Please design the upright that carries a small data aerial on a cargo drone's boom.

Measure from the top face of the elbow that it stands on. The elbow has a round socket, 13.1 mm across and 17 mm deep; its lowest 6 mm must stay free for the cable's bend. At the top, a cap 18 mm across closes the upright. The cap's upper face is to be 67 mm up, its rim is 2 mm thick, and below the rim a plug 15.9 mm across reaches 4 mm down. A coaxial connector hangs from the cap to 16 mm below its top, on a 2.5 mm cable that runs down into the elbow.

A 20 N knock at the top is the worst load. Mass counts, since it sits at the end of a boom. Rain and sun; 60 a year.

A knock of 20 N at 67 mm gives 1.34 N m, which is little, so mass and the two fits decide the shape. I turn it from 6061 bar in one piece.

Outside it is 18 mm, flush with the cap. A 16 mm bore takes the cap's plug and leaves a 1 mm wall, which brings the piece to about 12 g; with only a cable hole through it, it would weigh about 35 g. The tube ends at 65 mm, so that the cap's rim brings the top to 67.

At the foot, a spigot of 12.9 mm goes 11 mm into the elbow, with 0.2 mm for glue and the bend's room left free. The 18 mm shoulder rests on the elbow's face. The bore stops 2 mm above that shoulder and goes on as a 9 mm way for the cable. The spigot is the weakest section: 1,340 / 161 = 8 MPa.

The part in CadQuery (millimetres):

```python
"""Short stalk."""

import cadquery as cq

LEAD_IN = 0.5
STALK_D = 18
STALK_SPIGOT_D = 12.9
STALK_SPIGOT_L = 11
STALK_WAY_D = 9
SHORT_STALK = 67
STALK_BORE = 16
STALK_FLOOR = 2
STALK_CAP_T = 2

STALK_SPIGOT = [
    (STALK_SPIGOT_D / 2 - LEAD_IN, -STALK_SPIGOT_L),
    (STALK_SPIGOT_D / 2, LEAD_IN - STALK_SPIGOT_L),
    (STALK_SPIGOT_D / 2, 0),
    (STALK_D / 2, 0),
]

top = SHORT_STALK - STALK_CAP_T
result = (
    cq.Workplane("XZ")
    .polyline([
        *STALK_SPIGOT,
        (STALK_D / 2, top),
        (STALK_BORE / 2, top),
        (STALK_BORE / 2, STALK_FLOOR),
        (STALK_WAY_D / 2, STALK_FLOOR),
        (STALK_WAY_D / 2, -STALK_SPIGOT_L),
    ])
    .close()
    .revolve(360, (0, 0, 0), (0, 1, 0))
)
```
